- Carries a toy quadcopter's propeller and its gear wheel: 7 mN m, 0.48 N lift, up to 5,600 rpm.
- Datum, mm: underside of the wheel's hub, z 0, up toward the propeller.
- Wheel: acetal hub, bore 2.0, 3.25 long. It must neither slip nor slide down off the shaft.
- Two oil-soaked bronze bushes, bore 2.0, at z 3.4 to 6.4 and z 20.7 to 23.7. The shaft is pushed up through them with the wheel already on.
- Propeller hub: bore 2.0, from z 23.85 to 36.5. A 1.2 mm screw crosses it at z 32.2 and takes torque and lift.
- Housing floor at z −0.9.
- Damp grass at times.
- 200,000 a year.

Torque barely loads a 2 mm shaft: 16 × 7/(π × 1.95³) = 5 MPa. What matters is fit, a firm seat for the wheel, and no rust. I use 304 stainless wire, headed because 200,000 a year suits a header.

The running diameter is 1.95 mm, 0.05 mm under the bushes, ground where it runs. A head 3 mm across and 0.5 mm thick stops the wheel from sliding off and leaves at least 0.25 mm to the housing floor.

Just above the head, a knurl of 2.09 mm bites into the hub's 2.0 mm bore. It ends 2.7 mm from the foot, inside the hub, so it never touches the lower bush.

The shaft is 35 mm long and ends 2 mm short of the propeller's bore. A 1.25 mm hole takes the cross screw. It leaves 0.35 mm of steel on each side, the shaft's weakest place in a crash.

CAD program (build123d, mm):

```python
"""Rotor shaft. The underside of its head is at z 0, so the brief's datum lies at z 0.5.

SHAFT_FOOT and CROSS_Z are heights in the whole quadcopter; only their difference counts here.
The knurl is drawn plain, at its crests.
"""

import math
from functools import cache
from build123d import *

DRAFT = 1.0
LEAD_IN = 0.3
CROSS = (1.2, 5)
BUSH_BORE = 2
SHAFT, SHAFT_FOOT, SHAFT_LENGTH, SHAFT_HEAD, HEAD_THICK, KNURL, KNURL_END = BUSH_BORE - 0.05, 24.9, 35, 3, 0.5, 2.09, 2.7
CROSS_Z = 57.6
CROSS_HOLE = CROSS[0] + 0.05


def tan(degrees):
    return math.tan(math.radians(degrees))


def post(at, d, z0, z1, draft=DRAFT):
    """A round post or pin, d across at z0 and tapering toward z1."""
    plane, length = Plane((*tuple(at)[:2], z0), z_dir=(0, 0, z1 - z0)), abs(z1 - z0)
    return Solid.make_cone(d / 2, d / 2 - length * tan(draft), length, plane) if draft else Solid.make_cylinder(d / 2, length, plane)


def rod(d, start, end, draft=0.0):
    """A round bar between two points."""
    way = Vector(end) - Vector(start)
    return Plane(start, z_dir=way).location * post((0, 0), d, 0, way.length, draft)


def shaft_profile(d):
    return [(0, 0), (SHAFT_HEAD / 2 - 0.15, 0), (SHAFT_HEAD / 2, 0.15), (SHAFT_HEAD / 2, HEAD_THICK), (KNURL / 2, HEAD_THICK), (KNURL / 2, KNURL_END - LEAD_IN), (d / 2, KNURL_END),
            (d / 2, SHAFT_LENGTH - 0.3), (d / 2 - 0.2, SHAFT_LENGTH), (0, SHAFT_LENGTH)]


@cache
def make_rotor_shaft():
    # Head at z = 0: the wheel is pressed down the knurl onto it. Cross hole for the propeller's screw
    with BuildPart() as shaft:
        with BuildSketch(Plane.XZ):
            Polygon(*shaft_profile(SHAFT), align=None)
        revolve(axis=Axis.Z)
        add(rod(CROSS_HOLE, (0, -2, CROSS_Z - SHAFT_FOOT), (0, 2, CROSS_Z - SHAFT_FOOT)), mode=Mode.SUBTRACT)
    return shaft.part


result = make_rotor_shaft()
```
